At the back of a robot's wrist fork is a 94 mm round opening, through which the torch cable's tube arrives. Close it, and hold the tube so that it neither turns nor slides. The tube must come out rearward once it is released from the front.

Zero is the fork's face round the opening; count forward. The fork has four M4 threads on an 84 mm square. The tube is thin stainless steel, 46 mm outside and 45 inside, and ends at 17. Over its last 1.1 mm it tapers to 45.4 outside, with its edges polished round, so that it can enter a seal without cutting it. The cable leaves it there and bends with the wrist. When the wrist is fully bent, its nose passes about 18 in front of zero, 33 mm below the axis.

The load is the cable's drag. Spatter and dust must not get past the tube into the fork. 400 a year.

Closing, sealing and gripping are combined in one piece, milled from 6061 plate and anodised black. The 102 mm square plate is 3 mm thick, covers the opening and takes the four M4 screws in its corners.

A collar 20 mm high grips the tube. It is slit lengthways on one side, and a cross slit at 7 mm frees half of it from the plate, so one M4 screw can close it without bending the plate. The collar's radius is 27 mm, which keeps it clear of the nose; only the screw's ear reaches further, to the side.

Below the slits a groove holds a 1.5 mm O-ring, squeezed by 0.25 mm, so the seal doesn't depend on the clamp. The tube stops on a step at 17. Beyond it the bore is 45 mm with a 2 mm chamfer, so the cable bends over no sharp edge.

CAD program (build123d, mm):

```python
"""Bay cap."""

import math
from collections import namedtuple
from build123d import *

Holes = namedtuple("Holes", "kind d way top bottom points")  # kind: drill, flat, ream, ream through, tap, tap through
Bore = namedtuple("Bore", "d way top bottom centre lead", defaults=((0, 0), 0))  # lead: the chamfer at its mouth


def polar(radius, angle, centre=(0, 0)):
    return centre[0] + radius * math.cos(math.radians(angle)), centre[1] + radius * math.sin(math.radians(angle))


def corners(width, height, centre=(0, 0)):
    return [(centre[0] + i * width / 2, centre[1] + j * height / 2) for i, j in ((1, 1), (-1, 1), (-1, -1), (1, -1))]


PITCH = {3: 0.5, 4: 0.7, 5: 0.8, 6: 1.0, 8: 1.25, 10: 1.5, 12: 1.75, 16: 2.0, 20: 2.5}
CLEAR = {3: 3.4, 4: 4.5, 5: 5.5, 6: 6.6, 8: 9, 10: 11, 16: 18}
PASSAGE, THIN_WALL = 45, 0.5
TORCH_D = PASSAGE + 2 * THIN_WALL
GAP_END = -118
BAY_CAP_SIDE, BAY_CAP_CORNER, BAY_CAP_T = 102, 9, 3
BAY_CAP_TAPS = Holes("tap", 4, "+Y", GAP_END, GAP_END - 9, corners(84, 84))
CLAMP_OUTLINE, CLAMP_H, CLAMP_ROOT, CLAMP_SLIT, TORCH_END = [((0, 0), 27), ((29, 0), 9)], 20, 7, 2, 17
BAY_CAP_BORES = [Bore(TORCH_D + 0.1, "-Z", 0, TORCH_END, lead=1), Bore(PASSAGE, "+Z", CLAMP_H, TORCH_END, lead=2)]
TORCH_GROOVE = Bore(TORCH_D + 2.5, "-Z", 2.5, 4.5)
CLAMP_SEAT = Holes("flat", 8, "-Y", -20, -6, [(30, 14.5)])
CLAMP_HOLE = Holes("flat", CLEAR[4], "-Y", CLAMP_SEAT.bottom, 0, CLAMP_SEAT.points)
CLAMP_TAP = Holes("tap through", 4, "-Y", CLAMP_SLIT / 2, 13, CLAMP_SEAT.points)


def outward(way):
    return Vector(*(float(way[0] + "1") * (way[1] == name) for name in "XYZ"))


def on(way, level, point=(0, 0)):
    """The work plane that faces `way` at this level, with its origin at the point."""
    place = list(point)
    place.insert("XYZ".index(way[1]), level)
    return Plane(tuple(place), x_dir=(0, 1, 0) if way[1] == "X" else (1, 0, 0), z_dir=outward(way))


def spin(points, plane=Plane.XY, mode=Mode.ADD, radii=None):
    """Revolves an outline of (diameter, z) about the plane's normal; radii rounds the corners with these numbers."""
    with BuildSketch(Plane(plane.origin, x_dir=plane.x_dir, z_dir=-plane.y_dir), mode=Mode.PRIVATE) as outline:
        Polygon(*[(d / 2, z) for d, z in points], align=None)
        for k, radius in (radii or {}).items():
            fillet(outline.vertices().sort_by_distance((points[k][0] / 2, points[k][1], 0))[0], radius)
    revolve(outline.sketch, Axis(plane.origin, plane.z_dir), mode=mode)


def slab(plane, width, height, amount, radius=0, taper=0, mode=Mode.ADD):
    with BuildSketch(plane, mode=Mode.PRIVATE) as outline:
        RectangleRounded(width, height, radius) if radius else Rectangle(width, height)
    extrude(outline.sketch, amount, taper=taper, mode=mode)


def hull(plane, circles, grow=0):
    """The outline of a band round circles (centre, radius) that are listed anticlockwise."""
    discs = [(Vector(*c), r + grow) for c, r in circles]
    leaves = [math.degrees(math.atan2((b - a).Y, (b - a).X) - math.acos((ra - rb) / (b - a).length)) for (a, ra), (b, rb) in zip(discs, discs[1:] + discs[:1])]
    with BuildSketch(plane, mode=Mode.PRIVATE) as outline:
        with BuildLine():
            for k, (centre, radius) in enumerate(discs):
                come, (after, size) = leaves[k - 1], discs[(k + 1) % len(discs)]
                CenterArc(centre, radius, come, (leaves[k] - come) % 360)
                Line(centre + Vector(*polar(radius, leaves[k])), after + Vector(*polar(size, leaves[k])))
        make_face()
    return outline.sketch


def drill(*patterns, frames=(Location(),)):
    """Cuts hole patterns. A blind thread or reamed hole has its pilot drilled deeper, and ends in the drill's point."""
    tools = []
    for holes in patterns:
        d, deep = holes.d, abs(holes.top - holes.bottom)
        outline = [(0, 0), (d, 0), (d, -deep), (0, -deep)]
        if holes.kind in ("tap", "ream"):
            pilot, more = (round(d - PITCH[d], 1), 2 * PITCH[d]) if holes.kind == "tap" else (d - 0.2, 1)
            outline[3:] = [(pilot, -deep), (pilot, -deep - more), (0, -deep - more - 0.18 * pilot)]
        with BuildPart(mode=Mode.PRIVATE) as tool:
            spin(outline)
        tools += [frame * place * tool.part.solid() for frame in frames for place in seats(holes)]
    add(tools, mode=Mode.SUBTRACT)


def bore(*bores):
    for b in bores:
        deep = abs(b.top - b.bottom)
        mouth = [(b.d + 2 * b.lead, 0), (b.d, -b.lead)] if b.lead else [(b.d, 0)]
        spin([(0, 0), *mouth, (b.d, -deep), (0, -deep)], on(b.way, b.top, b.centre), Mode.SUBTRACT)


def seats(holes, level=None, way=None):
    """A place at each hole, facing out of it."""
    return [on(way or holes.way, holes.top if level is None else level, p).location for p in holes.points]


def pierce(d, points):
    with Locations(*points):
        Cylinder(d / 2, 100, mode=Mode.SUBTRACT)


with BuildPart() as part:
    slab(Plane.XY, BAY_CAP_SIDE, BAY_CAP_SIDE, BAY_CAP_T, BAY_CAP_CORNER)
    extrude(hull(Plane.XY, CLAMP_OUTLINE), CLAMP_H, dir=(0, 0, 1))
    bore(*BAY_CAP_BORES, TORCH_GROOVE)
    slab(on("-Y", CLAMP_SLIT / 2, (0, CLAMP_ROOT + CLAMP_SLIT / 2)), BAY_CAP_SIDE, CLAMP_SLIT, BAY_CAP_SIDE, mode=Mode.SUBTRACT)
    slab(on("+Z", CLAMP_ROOT, (BAY_CAP_SIDE / 2, 0)), BAY_CAP_SIDE, CLAMP_SLIT, CLAMP_H, mode=Mode.SUBTRACT)
    drill(CLAMP_SEAT, CLAMP_HOLE, CLAMP_TAP)
    pierce(CLEAR[BAY_CAP_TAPS.d], BAY_CAP_TAPS.points)

result = part.part
```
